Bottom half of a bedside air-pump case, 30,000 a year. Datum: tabletop under the centre; hose side -Y.

- Upper shell: meets at Z = 24; outline 170 x 143, ends R130, long sides R210, corners R50. Its bosses end at Z = 38, at (±42, ±52), for 2.9 x 9.5 screws from below.
- Pump sleeve: 29 diameter, axis along Y at Z = 24, centred at Y = 47; clamp screws at X = ±22.
- Solenoids: 30 x 15 x 13, Y = -30, X = -69 to -39 and 18 to 48.
- Half-openings, centred at Z = 24: hose insert 55 x 11, flange 60 x 16 x 2 from Y = -66.3; USB-C 8.9 x 3.2 at Y = 0, block 7 x 14 x 7 from X = 75; jack 6 diameter at Y = -20, body 12 x 9 x 9 from X = 67.5.
- Cell: 34 x 52 x 10, centre (-46, 11), taped.
- Feet: 10 x 3 at (±50, ±35).
- Air inlet: at least 150 mm².

Nearly everything can be dropped in from above, so the shell is an open tray with its supports moulded in. ABS suits a visible indoor case. Walls are 2.2 mm, with 3 degrees of taper for release and a 13 mm radius round the bottom.

Two ribs with round saddles carry the pump sleeve, and 6 mm bosses beside them take the clamp's screws. Crossed ribs cradle the solenoids, and low ribs fence the cell. Slotted ribs hold the hose insert and both sockets, which the upper shell then traps without screws.

The upper bosses end at Z = 38, well above the seam. Four hollow posts therefore rise from the floor to meet them, so short 9.5 mm screws reach from below through 2.2 mm of plastic.

A lip 2 mm high and 1 mm thick locates the upper shell; it is interrupted at the ports. Six slots of 2 x 16 mm give 192 mm² for air. Shallow seats locate the feet.

The part in CadQuery (millimetres):

```python
"""Lower shell."""

import math
import cadquery as cq

CORE_DRAFT = 0.6
RIB = 1.2
UNIT_A, UNIT_B, END_R, FRONT_R, CORNER_R = 85, 71.5, 130, 210, 50
UNIT_BOTTOM, SEAM, UNIT_H, WALL, UNIT_TAPER, BOTTOM_R, RIM_R = 2.5, 24, 56, 2.2, 3, 13, 2.5
FLOOR, LIP_H, LIP_T, SEAM_EDGE, PLAY = UNIT_BOTTOM + WALL, 2, 1, 0.3, 0.15
WINDOW_T = 1
DECK = UNIT_H - WINDOW_T - WALL
RECESS = (55, 11)
FLANGE, FLANGE_Y, FLANGE_T = (60, 16), -66.3, 2
CASE_SCREWS = [(x, y) for x in (-42, 42) for y in (-52, 52)]
WELL_TOP, WELL_D, BOSS_D = 38, 7, 6
FEET, FOOT = [(x, y) for x in (-50, 50) for y in (-35, 35)], (10, 3)
VENTS, VENT = [(30 + 5 * k, -8) for k in range(6)], (2, 16)
SLEEVE_AT = 47
SLEEVE_L = 22
SLEEVE_D = 29
CLAMP_SCREW_X = 22
SADDLE_PITCH = 10
LINE_Y = -30
SOLENOID_NOSE, SOLENOID_YOKE = (10, 12, 13), (20, 15, 13)
PRESSURE_VALVE_AT, SUCTION_VALVE_AT = (-44, LINE_Y, SEAM), (43, LINE_Y, SEAM)
CELL_AT = (-46, -15, FLOOR)
CELL = (34, 52, 10)
USB_SHELL, USB_BLOCK, USB_X = (8.9, 3.2), (7, 14, 7), 82  # USB Type-C receptacle, 8.34 x 2.56 inside
JACK_AT, JACK_NOSE, JACK_BODY = (79.5, -20), (6, 4), (12, 9, 9)  # for a 3.5 mm jack plug, 14 long
LARGE_SCREW = (2.9, 5.5, 2.4)
PILOT = 0.8  # of a tapping screw's thread


def spread(length):
    """What a core pin or rib gains on each side over its length."""
    return abs(length) * math.tan(math.radians(CORE_DRAFT))


def post(start, end, d):
    """A drafted boss or hole along Z, d across at its end."""
    up = cq.Vector(0, 0, 1 if end > start else -1)
    return cq.Workplane(
        obj=cq.Solid.makeCone(d / 2 + spread(end - start), d / 2, abs(end - start), cq.Vector(0, 0, start), up)
    )


def rib(start, end, length, width):
    """A drafted rib or pocket along Z, length by width at its end."""
    gain = 2 * spread(end - start)
    return (
        cq.Workplane("XY", origin=(0, 0, start))
        .rect(length + gain, width + gain)
        .workplane(offset=end - start)
        .rect(length, width)
        .loft()
    )


def at(points, tool):
    """Copies of a tool at the given points."""
    return cq.Workplane("XY").pushPoints(points).eachpoint(lambda place: tool.val().moved(place)).combine()


def unit_plan(inset=0, z=SEAM):
    """The outline of the case: four shallow arcs, joined by rounded corners."""
    end_x, front_y = UNIT_A - END_R, UNIT_B - FRONT_R
    to_end, to_front, apart = END_R - CORNER_R, FRONT_R - CORNER_R, math.hypot(end_x, front_y)
    # the corner's centre, and the directions in which it meets the end and the front
    end_turn = math.atan2(front_y, -end_x) + math.acos((to_end**2 + apart**2 - to_front**2) / (2 * to_end * apart))
    cx, cy = end_x + to_end * math.cos(end_turn), to_end * math.sin(end_turn)
    front_turn = math.atan2(cy - front_y, cx)
    (x1, y1), (xm, ym), (x2, y2) = [
        (cx + (CORNER_R - inset) * math.cos(turn), cy + (CORNER_R - inset) * math.sin(turn))
        for turn in (end_turn, (end_turn + front_turn) / 2, front_turn)
    ]
    a, b = UNIT_A - inset, UNIT_B - inset
    return (
        cq.Workplane("XY", origin=(0, 0, z))
        .moveTo(x1, -y1)
        .threePointArc((a, 0), (x1, y1))
        .threePointArc((xm, ym), (x2, y2))
        .threePointArc((0, b), (-x2, y2))
        .threePointArc((-xm, ym), (-x1, y1))
        .threePointArc((-a, 0), (-x1, -y1))
        .threePointArc((-xm, -ym), (-x2, -y2))
        .threePointArc((0, -b), (x2, -y2))
        .threePointArc((xm, -ym), (x1, -y1))
        .close()
    )


def unit_body(side, inset=0):
    """The case above (1) or below (-1) its seam, or what lies so far inside it."""
    end, edge = (UNIT_H - (WINDOW_T if inset else 0), RIM_R) if side > 0 else (UNIT_BOTTOM, BOTTOM_R)
    height = end - SEAM - side * inset
    narrowing = abs(height) * math.tan(math.radians(UNIT_TAPER))
    body = cq.Solid.makeLoft([unit_plan(inset).val(), unit_plan(inset + narrowing, SEAM + height).val()])
    return cq.Workplane(obj=body).faces(">Z" if side > 0 else "<Z").edges().fillet(max(edge - inset, 1))


def port_openings():
    """The oblong recess at the front, and the mouths of the two sockets at the right, all on the seam."""
    recess = (
        cq.Workplane("XZ", origin=(0, -(UNIT_B - 8), SEAM))
        .slot2D(RECESS[0] + 2 * PLAY, RECESS[1] + 2 * PLAY)
        .extrude(12)
    )
    mouths = (
        cq.Workplane("YZ", origin=(JACK_AT[0], 0, SEAM))
        .slot2D(USB_SHELL[0] + 2 * PLAY, USB_SHELL[1] + 2 * PLAY)
        .moveTo(JACK_AT[1], 0)
        .circle(JACK_NOSE[0] / 2 + PLAY)
        .extrude(8)
    )
    return recess.union(mouths)


def port_holders(side):
    """Slotted ribs, in which the port insert and the two sockets are caught between the shells."""
    start = (DECK + 0.5) if side > 0 else (FLOOR - 0.5)
    jack_x = JACK_AT[0] - JACK_BODY[0] / 2
    return (
        at(
            [(x * (FLANGE[0] / 2 - 4), FLANGE_Y) for x in (1, -1)],
            rib(start, SEAM + side * (RECESS[1] / 2 - 1), RIB, 12),
        )
        .union(at([(USB_X - 4, y * (USB_BLOCK[1] / 2 - 2)) for y in (1, -1)], rib(start, SEAM + side * 1, 14, RIB)))
        .union(
            at(
                [(jack_x, JACK_AT[1] + y * (JACK_BODY[1] / 2 - 1.5)) for y in (1, -1)],
                rib(start, SEAM + side * (JACK_NOSE[0] / 2), JACK_BODY[0] + 9, RIB),
            )
        )
        .intersect(unit_body(side, WALL / 2))
        .cut(
            rib(SEAM, SEAM + side * (JACK_BODY[2] / 2 + PLAY), JACK_BODY[0] + 2 * PLAY, JACK_BODY[1])
            .translate((jack_x, JACK_AT[1], 0))
        )
        .cut(
            rib(SEAM, SEAM + side * (FLANGE[1] / 2 + PLAY), FLANGE[0], FLANGE_T + 2 * PLAY)
            .translate((0, FLANGE_Y + FLANGE_T / 2, 0))
        )
        .cut(
            rib(SEAM, SEAM + side * (USB_BLOCK[2] / 2 + PLAY), 12, USB_BLOCK[1])
            .translate((USB_X - USB_BLOCK[0] - PLAY + 6, 0, 0))
        )
    )


def lower_sinks():
    """What is sunk into the lower shell from below: screw wells, vents, the cores of two bosses, the seats of the feet."""
    return (
        at(CASE_SCREWS, post(0, WELL_TOP - WALL, WELL_D))
        .union(cq.Workplane("XY").pushPoints(CASE_SCREWS).circle(LARGE_SCREW[0] / 2 + 0.2).extrude(WELL_TOP))
        .union(at(VENTS, rib(0, FLOOR, *VENT)))
        .union(at([(x * CLAMP_SCREW_X, SLEEVE_AT) for x in (1, -1)], post(0, SEAM - 11, BOSS_D / 2)))
        .union(cq.Workplane("XY").pushPoints(FEET).circle(FOOT[0] / 2 + 0.3).extrude(FOOT[1]))
    )


def floor_parts():
    """What stands on the floor."""
    clamp_screws = [(x * CLAMP_SCREW_X, SLEEVE_AT) for x in (1, -1)]
    parts = (
        at([(0, SLEEVE_AT + y * SADDLE_PITCH / 2) for y in (1, -1)], rib(FLOOR - 1, SEAM - 4, SLEEVE_D + 5, RIB))
        .cut(
            cq.Workplane("XZ", origin=(0, SLEEVE_AT, SEAM))
            .circle(SLEEVE_D / 2)
            .extrude(SLEEVE_L / 2, both=True)
        )
        .union(at(clamp_screws, post(FLOOR - 1, SEAM, BOSS_D)))
        .cut(at(clamp_screws, post(SEAM, SEAM - 9, PILOT * LARGE_SCREW[0] - 0.1)))
    )

    for place in (PRESSURE_VALVE_AT, SUCTION_VALVE_AT):  # the solenoids' cradles
        length, bottom = SOLENOID_NOSE[0] + SOLENOID_YOKE[0], SEAM - SOLENOID_YOKE[2] / 2
        yoke_x = place[0] - SOLENOID_NOSE[0] / 2 - SOLENOID_YOKE[0] / 2
        middle = (place[0] - SOLENOID_YOKE[0] / 2, LINE_Y, 0)
        parts = (
            parts.union(
                at([(yoke_x + x, LINE_Y) for x in (-6, 6)], rib(FLOOR - 1, SEAM, RIB, SOLENOID_YOKE[1] + 5))
            )
            .union(rib(FLOOR - 1, bottom + 1.8, length + 5, RIB).translate(middle))
            .cut(rib(SEAM + 1, bottom, length + 2 * PLAY, SOLENOID_YOKE[1] + 2 * PLAY).translate(middle))
        )

    # the cell's bay
    cell_x, cell_y = CELL_AT[0], CELL_AT[1] + CELL[1] / 2
    parts = parts.union(
        at(
            [(cell_x + x * (CELL[0] / 2 + 1.5), cell_y) for x in (1, -1)],
            rib(FLOOR - 1, FLOOR + 6, RIB, CELL[1] * 0.6),
        )
    ).union(rib(FLOOR - 1, FLOOR + 6, CELL[0] * 0.6, RIB).translate((cell_x, cell_y - CELL[1] / 2 - 1.5, 0)))

    parts = parts.union(at(CASE_SCREWS, post(UNIT_BOTTOM, WELL_TOP, WELL_D + 3)))
    return parts.intersect(unit_body(-1, WALL / 2).union(unit_body(1, WALL / 2)))


shell = unit_body(-1).faces(">Z").edges().chamfer(SEAM_EDGE).cut(unit_body(-1, WALL))

# the lip that locates the upper shell
lip = (
    unit_plan(WALL - LIP_T)
    .extrude(LIP_H)
    .cut(unit_plan(WALL).extrude(LIP_H))
    .cut(
        cq.Workplane("XY", origin=(0, -UNIT_B, SEAM))
        .box(FLANGE[0] + 2, 14, LIP_H, centered=(True, True, False))
    )
    .cut(
        cq.Workplane("XY", origin=(0, 0, SEAM))
        .pushPoints([(UNIT_A, 0), (UNIT_A, JACK_AT[1])])
        .box(16, USB_BLOCK[1] + 2, LIP_H, centered=(True, True, False))
    )
)

shell = (
    shell.union(lip)
    .cut(port_openings())
    .union(port_holders(-1))
    .union(floor_parts())
    .cut(lower_sinks())
)

result = shell
```
